- Job: hold a mirror above a machine's cabinet, so that it slides up 192 mm and turns by hand.
- Datum: the lower mouth of a fixed upright socket, 33 mm in bore and 130 mm long. A hand lever clamps the post in it.
- The cabinet's top, 166.5 mm up, has a 33 mm hole.
- Mirror tray: 288 mm wide, from 82 to 370 mm to one side of the socket's axis. It is carried along its width, 910 mm up when lowered.
- Stops: 6 mm cross pins, one landing on the cabinet's top, the other meeting the socket's lower mouth.
- Load: about 1.5 kg of mirror, and a 100 N push by hand.
- 150 a year.

One tube with one bend does the work of a post, an arm and the joint between them. I take 32 × 2 mm S235, which slides in the 33 mm bore with 1 mm of play for paint.

The bend has a radius of 80 mm, so the level part is straight from 80 mm off the axis. The tray starts at 82 mm, and can be welded along a straight tube over its whole width. The tube ends 4 mm past it.

Raised, the mirror is 972 mm above the socket. A push of 100 N gives 97 N m on 1,331 mm³, or 73 MPa, and about the same at the upper pin's hole.

The pin holes set the travel: one 169.5 mm above the datum, so its pin rests on the cabinet, the other 195 mm below, so its pin rises 192 mm before it meets the socket. The tube runs 14 mm past the lower hole.

CAD program (build123d, mm):

```python
"""Mirror post, lowered, in the machine's coordinates: z points up, and the socket's lower mouth has its middle at (228, 741.5, 820)."""

import math
from functools import cache
from build123d import *

def grid(xs, ys):
    return [(x, y) for x in xs for y in ys]


def both(size, middle=0):
    return (middle - size, middle + size)


CABINET_TOP = 985
PANEL_T = 1.5
MIRROR_POST = (228, 741.5)
MIRROR_TUBE = 32
MIRROR_Z = 1730
MIRROR_LIFT = 192
MIRROR_END = -146
MIRROR_SOCKET_Z = (820, 950)
MIRROR_STOPS = (MIRROR_SOCKET_Z[0] - MIRROR_LIFT - 3, CABINET_TOP + PANEL_T + 3)  # two cross pins
CUT = Mode.SUBTRACT
UP = (0, 0, 1)
RIGHT = (1, 0, 0)
REAR = (0, 1, 0)
AXES = {"x": RIGHT, "y": REAR, "z": UP}


def spot(axis, point, level):
    """A point of a sketch that is seen along `axis`, in space."""
    a, b = point[:2]
    return {"x": (level, a, b), "y": (a, level, b), "z": (a, b, level)}[axis]


def rounded_path(points, radii, closed=False):
    """Lines through the points, with an arc of its radius at each corner."""
    points, corners = [Vector(p) for p in points], []
    for k, (corner, radius) in enumerate(zip(points, radii)):
        if not radius:
            corners.append((corner, None, corner))
            continue
        back, on = (points[k - 1] - corner).normalized(), (points[(k + 1) % len(points)] - corner).normalized()
        half = math.radians(back.get_angle(on)) / 2
        middle = corner + (back + on).normalized() * (radius / math.sin(half) - radius)
        corners.append((corner + back * (radius / math.tan(half)), middle, corner + on * (radius / math.tan(half))))
    edges = []
    for k, (start, middle, end) in enumerate(corners):
        if middle is not None:
            edges.append(Edge.make_three_point_arc(start, middle, end))
        following = corners[(k + 1) % len(corners)][0]
        if (closed or k < len(corners) - 1) and (following - end).length > 1e-5:
            edges.append(Edge.make_line(end, following))
    return Wire(edges)


def rounds(d, points, axis, span, mode=Mode.ADD):
    with Locations(*(Plane(spot(axis, p, sum(span) / 2), z_dir=AXES[axis]).location for p in points)):
        Cylinder(d / 2, abs(span[1] - span[0]), mode=mode)


def holes(d, points, axis="y", span=both(2000)):
    rounds(d, points, axis, span, CUT)


def bent(points, radius, d, wall=0):
    """Rod or tube, bent at each inner point."""
    path = rounded_path(points, [0, *[radius] * (len(points) - 2), 0])
    start = Plane(points[0], z_dir=Vector(points[1]) - Vector(points[0]))
    sweep(Face(Wire.make_circle(d / 2, start), [Wire.make_circle(d / 2 - wall, start)] if wall else []), path)


MIRROR_PATH = [(*MIRROR_POST, MIRROR_STOPS[0] - 14), (*MIRROR_POST, MIRROR_Z), (MIRROR_END, MIRROR_POST[1], MIRROR_Z)]


@cache
def make_mirror_post():
    with BuildPart() as post:
        bent(MIRROR_PATH, 80, MIRROR_TUBE, 2)
        holes(6, grid(MIRROR_POST[:1], MIRROR_STOPS))
    return post.part


result = make_mirror_post()
```
